A vertical ball screw hangs in a pair of angular-contact bearings, and something must hold their outer rings down in the housing.

Datum: the screw's axis, on the housing's top face.

- The housing's top is 30 mm wide, from 15 mm ahead of the axis to 29 mm behind it, with four M3 threads on a 23 mm square.
- The outer rings are 22 mm across outside and 15 mm inside. They stand 0.2 mm proud of the housing.
- The inner rings and a lock nut 14 mm across turn with the screw and must not be touched.
- A pulley 23 mm across turns from 5.7 mm above the datum upward; its belt leaves rearward, from 7.5 mm up.
- The screw's carriage has an arm on each side of the housing, from 16 mm beside the axis outward. At the top of the stroke both arms reach 18.7 mm above the datum.
- The screw can push the bearings upward with 300 N.
- Indoors, under a cover.
- One for each machine, 300 machines a year.

The rings stand 0.2 mm proud, so a flat plate drawn down by four screws presses on them and not on the housing. It is laser cut from 2 mm DC01 and zinc plated.

The 19 mm bore overlaps the outer ring by 1.5 mm all round and leaves 2.5 mm to the turning lock nut. The outline is a 30 mm square, as wide as the housing, which leaves 1 mm to each of the carriage's arms. It has 2 mm corners, and the 3.4 mm holes sit on the housing's 23 mm pattern.

Above the 0.2 mm step, a 2 mm plate and 3 mm cap heads reach 5.2 mm, below both pulley and belt. The 300 N push gives 75 N a screw, on an arm of about 5 mm from the ring's edge to the hole, which 2 mm of steel carries easily.

CAD program (CadQuery, mm):

```python
"""Bearing retainer. Its top face lies on z = 0, which is 2.2 mm above the housing's top."""

import cadquery as cq

CLEARANCE = {3: 3.4, 4: 4.5, 5: 5.5, 6: 6.6, 8: 9.0}
SHELL_T = 2
HOUSING_W = 30
RETAINER_PITCH = 23
SEAT_BORE = 19

result = (
    cq.Workplane("XY")
    .box(HOUSING_W, HOUSING_W, SHELL_T, centered=(True, True, False))
    .translate((0, 0, -SHELL_T))
    .edges("|Z")
    .fillet(2)
    .cut(cq.Workplane("XY").circle(SEAT_BORE / 2).extrude(-SHELL_T))
    .cut(
        cq.Workplane("XY")
        .rarray(RETAINER_PITCH, RETAINER_PITCH, 2, 2)
        .circle(CLEARANCE[3] / 2)
        .extrude(-SHELL_T)
    )
)
```
